The conduit that feeds a robot's welding gun needs an anchor beside the gun, so that its movement doesn't reach the connections.

- Gun side: a flat aluminium plate with two M8 threads, 15 and 50 mm from the gun's centreline, on a line square to it. The plate's edge is 70 mm from the centreline.
- Conduit side: a clip for 50 mm conduit, centred 200 mm from the centreline on the same line. Its foot is 118 x 40 mm, long side along that line, with M6 screws 47 mm to each side and nuts behind.
- Clip and gun plate touch opposite faces of this part.
- Pull on the conduit: up to 60 N in any direction, from 2 kg of line at 3 g.
- It shares the gun's weight budget and its spatter.
- 1,500 off per year.

All four screws lie on one line and both faces are parallel, so this is a plain strip: 260 x 44 mm, laser-cut from 4 mm S235. It runs from the gun's centreline to 1 mm past the clip's foot, and is 4 mm wider than the foot.

The worst pull is away from the gun plate, when the strip bends at the outer M8. That is 60 N × 150 mm = 9 N m on 35 mm of width beside the 9 mm hole: 9,000 / (35 × 4² / 6) = 96 MPa. At 3 mm it would be 171 MPa and swing more, while thicker sheet only adds weight to the gun.

The M6 holes are 6.6 mm. Corners have a 6 mm radius, and tumbling breaks the edges before the black paint, because hoses lie close by.

CAD program (CadQuery, mm):

```python
"""Conduit bracket.

x runs out from the gun's centreline, and y along the gun from the robot's tool flange, so the line of screws lies at y = 278.
The clip sits on the face at z = 0, and the gun plate touches the other.
"""

import cadquery as cq

CLEAR = {3: 3.4, 4: 4.5, 5: 5.5, 6: 6.6, 8: 9, 10: 11, 12: 13.5, 16: 17.5, 20: 22}
BRACKET_SHEET = 4
CLIP_SCREWS = ((-47, 0), (47, 0))
CONDUIT_Y, CONDUIT_Z = 200, 278
CONDUIT_BRACKET_SCREWS = ((15, CONDUIT_Z), (50, CONDUIT_Z))


bracket = (
    cq.Workplane("XY", origin=(0, CONDUIT_Z - 22, 0))
    .box(CONDUIT_Y + 60, 44, BRACKET_SHEET, centered=False)
    .edges("|Z")
    .fillet(6)
)
bracket = bracket.cut(
    cq.Workplane("XY")
    .pushPoints(CONDUIT_BRACKET_SCREWS)
    .circle(CLEAR[8] / 2)
    .extrude(BRACKET_SHEET)
)
bracket = bracket.cut(
    cq.Workplane("XY", origin=(CONDUIT_Y, CONDUIT_Z, 0))
    .pushPoints(CLIP_SCREWS)
    .circle(CLEAR[6] / 2)
    .extrude(BRACKET_SHEET)
)

result = bracket
```
